- Job: close the underside of a drone's rotor pod, round the motor's tail and its wiring, and let cooling air through.
- Datum: craft centre at the body's seam; u out along the arm, v across, z up.
- Seat: flat face at z -9, outlined by circles of radius 11 at u 157 and 15.5 at u 183.85, with their tangents.
- Bosses for 2 mm screws at (150, 0) and (192.85, ±7.5).
- Motor: 20.1 mm can on u 165.5, with two flats that make it 15.1 mm wide across v, tail at z -17, solder tags to z -20. It sheds about 13 W.
- Motor plug at (183, 7), down to z -15.5. Its two wires loop below it to z -21.
- The owner takes the cup off to change a motor.
- Dry outdoor use, grass and dust.
- 400,000 a year, four per craft.

The wire loop reaches z -21, so I put the outside of the floor at z -24. With a 1.2 mm wall that leaves nearly 2 mm under the wires. The cup is injection moulded in ABS and painted, and tapers from the seat's outline to a smaller floor, which also gives the mould ample draft.

Air passes through three 5 x 7 mm vents in the floor and three 3 mm slots in each side. The slots run out at the rim, so lugs on the core form them and no slides are needed.

The three screws sit in niches open to the outside, each with 1.5 mm of plastic under the head. A driver gets straight in from below, and the heads stay within the cup's depth. There is also a 3.5 mm hole in the sloping outer end.

CAD program (build123d, mm):

```python
"""Motor cup."""

import math
from build123d import *

SPAN = 260  # rotor axis to rotor axis
ARM = SPAN / math.sqrt(2)
THIN = 1.2  # covers and ribs
DRAFT = 0.7
SHUT_OFF = 2  # draft of openings, where steel shuts on steel
CLEAR = 2.3
HEAD_ROOM = 4.4
SEAT = 1.5  # plastic under a screw's head
POD_R = 23
CUP_TOP, CUP_BOTTOM = -9, -24
CUP_RIM = [(157, 11), (ARM, 15.5)]
CUP_BASE = [(164, 9.5), (179, 10)]
CUP_SCREWS = [(150, 0), (ARM + 9, 7.5), (ARM + 9, -7.5)]
CUP_SLOTS, CUP_SLOT, CUP_SLOT_DEPTH, CUP_VENTS, CUP_VENT = (164, 170, 176), 3, 8, (162, 171, 180), (5, 7)
CUP_HOLE_U, CUP_HOLE = 193.5, 3.5


def slope(angle):
    return math.tan(math.radians(angle))


def peg(d, z0, z1, draft=DRAFT):
    """A round post or hole, d across at z0, that widens toward z1."""
    base = Plane((0, 0, z0), z_dir=(0, 0, math.copysign(1, z1 - z0)))
    high = abs(z1 - z0)
    return Solid.make_cone(d / 2, d / 2 + high * slope(draft), high, base) if draft else Solid.make_cylinder(d / 2, high, base)


def drafted(outline, z0, z1, draft=DRAFT):
    """A prism that has the outline at z0 and widens toward z1, or narrows if the draft is negative."""
    rim = outline.face().outer_wire()
    if draft > 0:
        rim, z0, z1 = rim.offset_2d(abs(z1 - z0) * slope(draft), Kind.INTERSECTION), z1, z0
    base = Face(rim).moved(Location((0, 0, z0)))
    way = Vector(0, 0, z1 - z0)
    base = base if base.normal_at().dot(way) > 0 else -base
    return Solid.extrude_taper(base, way, abs(draft)) if draft else Solid.extrude(base, way)


def patch(x0, x1, y0, y1, corner=0):
    with BuildSketch() as outline:
        with Locations(((x0 + x1) / 2, (y0 + y1) / 2)):
            if corner:
                RectangleRounded(abs(x1 - x0), abs(y1 - y0), corner)
            else:
                Rectangle(abs(x1 - x0), abs(y1 - y0))
    return outline.sketch


def rib(x0, x1, y0, y1, z0, z1, draft=DRAFT, corner=0):
    return drafted(patch(x0, x1, y0, y1, corner), z0, z1, draft)


def egg(circles, less=0):
    """Two circles on the x axis and their tangents."""
    (a, ra), (b, rb) = ((u, r - less) for u, r in circles)
    c = (ra - rb) / (b - a)
    s = math.sqrt(1 - c * c)
    with BuildSketch() as outline:
        with BuildLine():
            tail = ThreePointArc((a + ra * c, ra * s), (a - ra, 0), (a + ra * c, -ra * s))
            head = ThreePointArc((b + rb * c, -rb * s), (b + rb, 0), (b + rb * c, rb * s))
            Line(tail @ 1, head @ 0)
            Line(head @ 1, tail @ 0)
        make_face()
    return outline.sketch


def cup_body(wall=0):
    rings = [egg(CUP_RIM, wall).face().outer_wire().moved(Pos(Z=CUP_TOP)), egg(CUP_BASE, wall).face().outer_wire().moved(Pos(Z=CUP_BOTTOM + wall))]
    return Solid.make_loft(rings, ruled=True)


def cup_slots():
    return [rib(u - CUP_SLOT / 2, u + CUP_SLOT / 2, -POD_R, POD_R, CUP_TOP - CUP_SLOT_DEPTH, CUP_TOP + 1, SHUT_OFF) for u in CUP_SLOTS]


def cup_scallops(more=0):
    """Niches for the screws' heads, open toward the outside."""
    turns = [180, *(math.degrees(math.atan2(v, u - ARM)) for u, v in CUP_SCREWS[1:])]
    half = HEAD_ROOM / 2 + more
    niche = drafted(egg([(0, half), (8, half + 1)]), CUP_TOP + 1 if more else CUP_TOP - SEAT, CUP_BOTTOM - 1, 1)
    return [Pos(u, v) * Rot(Z=turn) * niche for (u, v), turn in zip(CUP_SCREWS, turns)]


with BuildPart() as room:
    add(cup_body(THIN))
    add(cup_scallops(THIN), mode=Mode.SUBTRACT)
with BuildPart() as cup:
    add(cup_body())
    add(room.part, mode=Mode.SUBTRACT)
    add(cup_scallops() + cup_slots(), mode=Mode.SUBTRACT)
    with Locations(*CUP_SCREWS):
        add(peg(CLEAR, CUP_TOP + 1, CUP_TOP - SEAT - 1, 0), mode=Mode.SUBTRACT)
    with Locations((CUP_HOLE_U, 0)):
        add(peg(CUP_HOLE, CUP_BOTTOM, CUP_TOP, SHUT_OFF), mode=Mode.SUBTRACT)
    with BuildSketch(Plane.XY.offset(CUP_BOTTOM)):  # the outer vents are D-shaped
        with Locations((CUP_VENTS[1], 0)):
            SlotCenterToCenter(CUP_VENTS[2] - CUP_VENTS[0] + CUP_VENT[0] - CUP_VENT[1], CUP_VENT[1])
            with GridLocations(CUP_VENTS[1] - CUP_VENTS[0], 0, 2, 1):
                Rectangle(CUP_VENTS[1] - CUP_VENTS[0] - CUP_VENT[0], CUP_VENT[1], mode=Mode.SUBTRACT)
    extrude(amount=2 * THIN, mode=Mode.SUBTRACT)

result = cup.part
```
